- Holds three power cables and two current sensors in a cable room that is open only at the front.
- Datum: the middle cable's axis, and the level on which the sensors stand.
- Upright cables, 32 mm in diameter, at x = -110, 0 and 110 mm. Each is one phase with 630 A, 50 Hz.
- The sensors surround the outer cables: 50 mm window, 1.3 kg, with 4.8 mm tapping screws 60 mm in front of and behind the cable.
- A split clamping block, 25 mm high, is centred 30 mm below the datum. Its back is 73 mm behind the cables. Two M8 × 120 bolts pass through it from the front at x = ±55 mm.
- Weight, with the block and the cables in the room: about 84 N.
- Room: side sheets 416 mm apart, connectors 100 mm above, a partition 137 mm behind.
- Condensation at night.
- 600 a year.

Steel that closes round a single phase is heated by its alternating field. The three cables therefore share one opening, 270 × 50 mm, in which their fields largely cancel.

The shelf is 2 mm DC01, folded from one blank and welded between the side sheets, then powder-coated against the damp. With 84 N to carry, its two flanges make it stiff enough.

The rear flange is 50 mm deep, so it backs the whole clamping block, which lies 17.5 to 42.5 mm below the top. The front flange is only 13 mm deep, which lets the block slide in under it with 4.5 mm to spare.

The clamp's bolts come from the front and nobody can hold a nut behind, so the rear flange is threaded. In 2 mm sheet M8 has 1.6 turns. The turret press draws a 2 mm collar round each hole, which makes 3.2. The same machine punches the opening and the sensors' 3.8 mm screw holes.

CAD program (FreeCAD, mm):

```python
"""Cable shelf."""

import FreeCAD as App
import Part
from FreeCAD import Vector

SHEET = 2  # enclosure
FEEDER_WIDTH = 420
CABLE_X = (-110, 0, 110)
CLAMP_BOLTS, CLAMP_DROP, SHELF_W, SHELF_WINDOW, RING_CT_FEET = (-55, 55), 30, 150, (50, 20), (-60, 60)


def make_cable_shelf():
    half, edge = FEEDER_WIDTH / 2 - SHEET, SHELF_W / 2

    # Section of bent sheet
    section = [
        (-edge, -13), (-edge, 0), (edge, 0), (edge, -50),
        (edge - SHEET, -50), (edge - SHEET, -SHEET), (-edge + SHEET, -SHEET), (-edge + SHEET, -13),
    ]
    points = [Vector(-half, y, z) for y, z in section]
    piece = Part.Face(Part.makePolygon(points + points[:1])).extrude(Vector(2 * half, 0, 0))
    for z, r in ((0, 2 * SHEET), (-SHEET, SHEET)):  # outside and inside of the bends
        bends = [e for e in piece.Edges
                 if e.BoundBox.XLength > 2 * half - 1 and abs(e.CenterOfMass.z - z) < 1e-4]
        piece = piece.makeFillet(r, bends)

    # one opening, so that no steel rings a single phase
    length, width = 2 * CABLE_X[2] + SHELF_WINDOW[0], SHELF_WINDOW[0]
    window = Part.makeBox(length, width, SHEET, Vector(-length / 2, -width / 2, -SHEET))
    corners = [e for e in window.Edges if e.BoundBox.ZLength > SHEET / 2]
    window = window.makeFillet(SHELF_WINDOW[1], corners)
    feet = [Part.makeCylinder(3.8 / 2, SHEET, Vector(x, y, -SHEET))
            for x in CABLE_X[::2] for y in RING_CT_FEET]
    piece = piece.cut([window] + feet)

    # tapped collars
    along_y = Vector(0, 1, 0)
    collars = [Part.makeCylinder((8 + SHEET) / 2, 2, Vector(x, edge, -CLAMP_DROP), along_y)
               for x in CLAMP_BOLTS]
    holes = [Part.makeCylinder(8 / 2, SHEET + 2, Vector(x, edge - SHEET, -CLAMP_DROP), along_y)
             for x in CLAMP_BOLTS]
    return piece.fuse(collars).cut(holes).removeSplitter()


result = make_cable_shelf()
Part.show(result)
```
